For the swinging joints of a grab's linkage we need a plain bearing that presses into a steel eye and runs on a hardened pin.

The eye is 77 mm wide with a 53 H7 bore. It takes two of these, one from each end. Grease enters through a 10 mm hole at mid-width, which must stay open. The pin is 44.85 mm in diameter, and about 0.1 mm of running clearance is wanted once the bearing is in place. Expect the bore to close by some 0.05 mm in pressing.

Each one carries about 86 kN in normal gripping and, rarely, 190 kN. The motion is slow, up to 65° back and forth, as often as 300 times a shift. The joint has no seal, so ballast dust gets in. 720 a year.

The rare load sets the material: 190 kN on 45 × 32 mm of bore is 132 MPa, and everyday gripping gives 60. With dust in the grease, bronze would wear quickly at that. A hard surface on a tough core is better, so I take 16MnCr5, turned from tube, case hardened and then ground.

Length follows from the eye. Two bushes of 33 mm leave 11 mm between them, which clears the grease hole and forms a small store that feeds both.

The outside is 53.08 mm, a press of 0.08 mm over the nominal seat. The bore is ground to 45 mm; pressing takes about 0.05, and 0.1 mm remains over the pin. The wall is 4 mm. All four rims have a 0.5 mm chamfer, so the bush starts straight and either end can go in first.

The model, in FreeCAD:

```python
"""Eye bush."""

import FreeCAD as App
import Part
from FreeCAD import Vector

EDGE = 1  # lead-in chamfer
LUG_PIN_D = 45
EYE_BUSH_L = 33
PRESS = 0.08  # a bush over its H7 seat
EYE_BORE = 53


def end_rims(part):
    """The round edges at both ends of a piece."""
    return [e for e in part.Edges if isinstance(e.Curve, Part.Circle)]


seat = EYE_BORE
pin = LUG_PIN_D
length = EYE_BUSH_L

base = Vector(0, 0, -length)
bush = Part.makeCylinder((seat + PRESS) / 2, length, base)
bush = bush.cut(Part.makeCylinder(pin / 2, length, base))
bush = bush.makeChamfer(EDGE / 2, end_rims(bush))

result = bush
Part.show(result)
```
